A six-rotor drone needs 2,000 of these a year, each to hold a rear motor and a landing leg. Taking the motor axis as datum and measuring inboard, the leg's two 2 mm plates, 13.5 mm apart inside, hold the arm's edges from 85.2 to 91.6 mm, two body plates 4 mm apart clamp it from 97 mm, and M3 screws pass at 113 mm on the centre line and at 101.5 mm, 6 mm to either side. The opposite arm's root mirrors this one about the craft's centre line, which lies 32.3° off the arm's line and 9.6 mm from the innermost screw. Loads are 10 N upward at the motor or 23 N upward at the foot, 45.7 mm inboard of it; motors have M3 holes on 16 × 19 mm or M2 on 12 × 16 mm.

The leg grips this arm close to the clamp, where bending is already high, so that section sets the shape. Between the notch reliefs and two narrow bowed slits about 9.6 mm of width is left. The knock gives 10 × 91.1 / (9.6 × 4² / 6) = 36 MPa there, and the landing 23 × 45.4 = 1,044 N mm, or 41 MPa. Phenolic laminate takes 100 MPa, though peaks at the notches need a test. The slits are only 1.7 mm wide and bend away from the notches.

Sheet of 4 mm fills the gap between the body plates. The arm is routed flat, with one truss bay and three triangles to save mass.

Three screws in a triangle fix the heading through 3.05 mm holes. Past the outer two the root tapers. At its full 18.6 mm it would cross the centre line and meet the opposite arm.

The part in CadQuery (millimetres):

```python
"""Rear arm, drawn from the motor axis: x runs outward, so places inboard are negative, and z runs up from the underside."""

import math
import cadquery as cq

ARM_T = 4
M3_CLEAR, M2_CLEAR = 3.2, 2.2  # ISO 273, fine
ROOT_HOLE = 3.05  # fitted to M3, and drilled within 0.02 of place: the bolts set each arm's heading
LEAD_IN = 0.3  # chamfer under each fitted hole
CORNER_R = 1  # tips of the truss windows and triangles
RELIEF_R, RELIEF_IN = 0.8, 0.55  # dog-bone in a corner that takes a square edge
BOLTS = {"front": [(-82.3, 0)], "side": [(-135.7, 0), (-122, 0)], "rear": [(-113, 0), (-101.5, -6)]}
POST_SEAT = {"front": (-72.3, 0), "rear": (-101.5, 6)}  # here a post's screw is also an arm bolt
ROOT_U = {"front": -78, "side": -122, "rear": -106}  # where the root begins to narrow
ROOT_END, ROOT_HALF = 4.5, 2.6  # past the inner bolt, and half the width there
LEG_U = {"front": -61, "rear": -89.2}
NECK_U, ARM_TAPER = -13.5, 0.011
NECK_HALF = {"front": 8.3, "side": 7.9, "rear": 8.3}
PAD_HALF, PAD_SHOULDER_U, PAD_CORNER_U, PAD_TIP_U, PAD_TIP_R, PAD_BULGE_R = 11.7, -9, 10.2, 14.8, 15, 3.2
MOTOR_BORE = 8.5
MOTOR_M3 = (16, 19)  # 22xx motor base, M3 on 16 x 19
MOTOR_M2 = 16  # 18xx motor base, M2 on 12 x 16
BAY_U = (-40.7, -93)  # crossings of the truss
WEB_SLOPE, WAIST_U, WAIST_HALF = 0.45, 6.5, 1.2
WAIST_R = (CORNER_R, 2.5)
BOSS_PEAK, BOSS_R, BOSS_HOLE = 4.5, 5, 2.5
FRONT_HOLE_U = -59.5
RAILS = {"front": [2.8], "side": [2, 2.5], "rear": [2.8]}
TRIANGLES = [(-16.2, -28, 4.6), (-65.2, -53.2, 4.5), (-68, -79.5, 4.5), (-114, -105.5, 3.9)]  # base, apex, half width
TRIANGLE_COUNT = {"front": 1, "side": 4, "rear": 3}
REAR_SLIT, REAR_SLIT_W = [(-93, 3.4), (-86.5, 2.9), (-78.5, 5.6)], 1.7  # a bow on each side, clear of the leg's notch
LEG_GAP = 13.5
LEG_WAIST = (-2.4, 4)  # the part that lies in the arm's notch
LEG_PLAY = 0.1  # a slip fit along the arm's notch
NOTCH_FLOOR = LEG_GAP / 2  # flush with the leg plates' inner faces; the spacers between these are faced to the measured width of each batch of arms


def rounded(corners):
    """A plate from a polygon of (x, y, radius) corners."""
    plate = cq.Workplane("XY").polyline([c[:2] for c in corners]).close().extrude(ARM_T)
    for x, y, r in corners:
        plate = plate.edges(cq.selectors.NearestToPointSelector((x, y, ARM_T / 2))).fillet(r)
    return plate


def symmetric(half):
    """A polygon from the corners of its half above the x axis."""
    return rounded(half + [(x, -y, r) for x, y, r in reversed(half) if y])


def pair(corners):
    """A polygon and its mirror image about the x axis."""
    return [rounded([(x, side * y, r) for x, y, r in corners]) for side in (1, -1)]


def both_sides(points):
    return [(x, side * y) for x, y in points for side in (1, -1)]


def notch(floor, mouth, middle, width):
    """A notch along y, from its floor out past its mouth, with a dog-bone in both corners."""
    relief_x = width / 2 - RELIEF_IN
    relief_y = floor + math.copysign(RELIEF_IN, mouth - floor)
    return (
        cq.Workplane("XY")
        .moveTo(middle, (floor + mouth) / 2)
        .rect(width, abs(mouth - floor))
        .extrude(ARM_T)
        .pushPoints([(middle - relief_x, relief_y), (middle + relief_x, relief_y)])
        .circle(RELIEF_R)
        .extrude(ARM_T)
    )


def arm_half(arm, u):
    return NECK_HALF[arm] + (NECK_U - u) * ARM_TAPER


def arm_outline(arm):
    root = BOLTS[arm][0][0] - ROOT_END
    return (
        symmetric([
            (PAD_TIP_U, 0, PAD_TIP_R), (PAD_CORNER_U, PAD_HALF, 0.5), (PAD_SHOULDER_U, PAD_HALF, 1), (NECK_U, NECK_HALF[arm], 1.5),
            (ROOT_U[arm], arm_half(arm, ROOT_U[arm]), 3), (root, ROOT_HALF, 3),
        ])
        .pushPoints(both_sides([(0, MOTOR_M3[1] / 2)]))
        .circle(PAD_BULGE_R)
        .extrude(ARM_T)
        .edges("|Z")
        .filter(lambda e: abs(e.Center().x) < PAD_BULGE_R and abs(abs(e.Center().y) - PAD_HALF) < 1e-4)
        .fillet(2)
    )


def motor_face():
    """Shaft opening, M3 slots and M2 notches."""
    face = cq.Workplane("XY").circle(MOTOR_BORE / 2).extrude(ARM_T)
    for angle in (45, -45):
        face = face.pushPoints([(0, 0)]).slot2D(MOTOR_M2 + M2_CLEAR, M2_CLEAR, angle).extrude(ARM_T)
    return (
        face.polarArray(sum(MOTOR_M3) / 4, 0, 360, 4)
        .slot2D((MOTOR_M3[1] - MOTOR_M3[0]) / 2 + M3_CLEAR, M3_CLEAR)
        .extrude(ARM_T)
    )


def bay_windows(arm, u, rail, waist_r):
    """The windows on both sides of a crossing and its boss."""
    edge = arm_half(arm, u) - rail
    reach = WAIST_U + (edge - WAIST_HALF) / WEB_SLOPE
    return pair([
        (u - reach, edge, CORNER_R), (u - WAIST_U, WAIST_HALF, waist_r), (u, BOSS_PEAK, BOSS_R),
        (u + WAIST_U, WAIST_HALF, waist_r), (u + reach, edge, CORNER_R),
    ])


def rear_slits():
    slits = []
    for side in (1, -1):
        start, middle, end = [cq.Vector(u, side * v, 0) for u, v in REAR_SLIT]
        arc = cq.Edge.makeThreePointArc(start, middle, end)
        center = arc.arcCenter()
        # half the slit's width, square to the bow and along it at the ends
        a, b, c = [(p - center).normalized() * (REAR_SLIT_W / 2) for p in (start, middle, end)]
        back, ahead = arc.tangentAt(0) * (-REAR_SLIT_W / 2), arc.tangentAt(1) * (REAR_SLIT_W / 2)
        slits.append(
            cq.Workplane("XY")
            .moveTo((start + a).x, (start + a).y)
            .threePointArc(middle + b, end + c)
            .threePointArc(end + ahead, end - c)
            .threePointArc(middle - b, start - a)
            .threePointArc(start + back, start + a)
            .close()
            .extrude(ARM_T)
        )
    return slits


arm = "rear"

bays = list(zip(BAY_U, RAILS[arm], WAIST_R))

openings = [motor_face()]
for bay in bays:
    openings += bay_windows(arm, *bay)
for base, apex, half in TRIANGLES[: TRIANGLE_COUNT[arm]]:
    openings.append(symmetric([(apex, 0, CORNER_R), (base, half, CORNER_R)]))
if arm == "rear":
    openings += rear_slits()
if arm in LEG_U:
    middle = LEG_U[arm] + sum(LEG_WAIST) / 2
    for side in (1, -1):
        openings.append(notch(side * NOTCH_FLOOR, side * PAD_HALF, middle, LEG_WAIST[1] - LEG_WAIST[0] + LEG_PLAY))

part = arm_outline(arm)
for opening in openings:
    part = part.cut(opening)

boss_holes = [(u, 0) for u, *_ in bays] + ([(FRONT_HOLE_U, 0)] if arm == "front" else [])
root_holes = BOLTS[arm] + ([POST_SEAT[arm]] if arm in POST_SEAT else [])

# drilled from the underside, where y runs the other way
result = (
    part.faces("<Z")
    .workplane(origin=(0, 0, 0))
    .pushPoints(boss_holes)
    .hole(BOSS_HOLE)
    .pushPoints([(x, -y) for x, y in root_holes])
    .cskHole(ROOT_HOLE, ROOT_HOLE + 2 * LEAD_IN, 90)
)
```
